- Side member of a fence panel round a welding cell. Each panel has one at either edge, and a cell has 16 panels: 1,280 pieces a year.
- Heights are from the floor. The panel runs from 150 to 2,190 mm.
- Three cross rails, 20 mm square, are welded to its inner side at 160, 780 and 2,180 mm.
- Its outer side lies against a fence post with M6 threads at 400 and 1,900 mm.
- On the front, two 2 mm plastic panes meet at 780 mm. A 2 mm strip clamps their edges with 4.2 mm tapping screws, at most 270 mm apart.
- Some panels also carry a safety light gate on the back, screwed at 730 and 830 mm.
- The widest panel weighs about 15 kg.
- One piece should serve both edges.

With 1,280 a year and little load, this should be stock tube, sawn and drilled in a jig. It is 20 × 20 × 2 mm S235, 2,040 mm long. The 2 mm wall is enough for a tapping screw to form its thread in a 3.3 mm hole.

Nine such holes run up the front, 100 to 265 mm apart. The closest pair straddles the joint between the panes. The same nine are drilled in the back. Turned half round, the piece then fits the panel's other edge, and the back holes at 730 and 830 mm take the light gate.

The post screws need no bracket. At 400 and 1,900 mm the inner wall has an 11.5 mm hole, which lets an M6 head through. The outer wall has a 7.5 mm hole, on which the head bears. The screw clamps only that wall to the post, so it cannot crush the tube. Powder coating follows after welding.

The part in CadQuery (millimetres):

```python
"""Stile. z = 0 is its lower end, 150 above the floor; its front faces -y and its inner side +x."""

import cadquery as cq

CLEAR = {6: 6.6}  # clearance holes
PANEL_ROWS = (400, 1900)
SIDE = 20
WALL = 2
LOW = 150
TOP = 2190
SCREWS = (200, 465, 730, *range(830, 2131, 260))
LENGTH = TOP - LOW
SHEET_CORE = 3.3


def wall_holes(plane, heights, d):
    """Holes in a tube's walls."""
    return cq.Workplane(plane).pushPoints([(0, z - LOW) for z in heights]).circle(d / 2)


bore = (
    cq.Workplane("XY")
    .rect(SIDE - 2 * WALL, SIDE - 2 * WALL)
    .extrude(LENGTH)
    .edges("|Z")
    .fillet(0.5 * WALL)
)
bar = (
    cq.Workplane("XY")
    .rect(SIDE, SIDE)
    .extrude(LENGTH)
    .edges("|Z")
    .fillet(1.5 * WALL)
    .cut(bore)
)

pane_holes = wall_holes("XZ", SCREWS, SHEET_CORE).extrude(SIDE, both=True)
left_holes = wall_holes("YZ", PANEL_ROWS, CLEAR[6] + 0.9).extrude(-SIDE)
right_holes = wall_holes("YZ", PANEL_ROWS, 11.5).extrude(SIDE)

result = bar.cut(pane_holes).cut(left_holes).cut(right_holes)
```
